- An indoor robot's chassis plate carries two plastic covers, one above the other. This part clamps the lower one down and carries the upper one.
- Chassis plate: 4.76 mm thick, with a tapped M5 hole.
- Lower cover: 2.5 mm thick, lies on the plate, 5.5 mm hole in line with the thread.
- Upper cover: its 2.5 mm floor lies 25 mm above the lower cover's top face and is held by an M5 x 12 screw from above.
- Under the plate there is room for only about 1.5 mm of projecting thread.
- Load: the upper cover's weight and a hand leaning on it.
- 800 a year, four to a robot.

The part has to fasten two covers from above, because nobody can reach under the plate once the robot is closed. So it ends in a stud below and a thread above.

It is made from 12.7 mm hexagon bar in 6061-T6: sawn, faced, turned down to an M5 stud and tapped at the other end. The flats take the spanner that drives the stud home, and the hexagon's shoulder clamps the lower cover.

The stud is 8 mm long. It passes 2.5 mm of cover and the whole 4.76 mm of plate, and projects 0.7 mm. A short undercut at its root lets the shoulder sit flat.

The body is 25 mm long, the distance between the covers. Its upper thread is 14 mm deep, and the M5 x 12 screw uses 9.5 mm of that.

CAD program (OpenSCAD, mm):

```openscad
// Cover post.

$fn = 96;

WALL = 2.5;
WELL_FLOOR = 272;
DECK_TOP = 242;
LEDGE_TOP = DECK_TOP + WALL;
HEX = 12.7;

TAP_DEPTH = 14;
COVER_POST_L = WELL_FLOOR - WALL - LEDGE_TOP;
COVER_STUD = 8;

eps = 0.01;

// Threads and the drilled hole beyond them, going down from the origin.
module blind_threads(size, drill, depth) {
    translate([0, 0, -depth])
        cylinder(d = size, h = depth + eps);
    translate([0, 0, -depth - 3])
        cylinder(d = drill, h = depth + 3 + eps);
}

// Threaded stud with a relief at its root, going down from z = 0.
module threaded_stud(stud) {
    rotate_extrude()
        polygon([
            [0, eps], [1.9, eps], [1.9, -1.6], [2.5, -1.6],
            [2.5, 0.6 - stud], [1.9, -stud], [0, -stud]
        ]);
}

module cover_post(length, stud) {
    difference() {
        cylinder(r = HEX / 2 / cos(30), h = length, $fn = 6);
        translate([0, 0, length])
            blind_threads(5, 4.2, TAP_DEPTH);
    }
    threaded_stud(stud);
}

cover_post(COVER_POST_L, COVER_STUD);
```
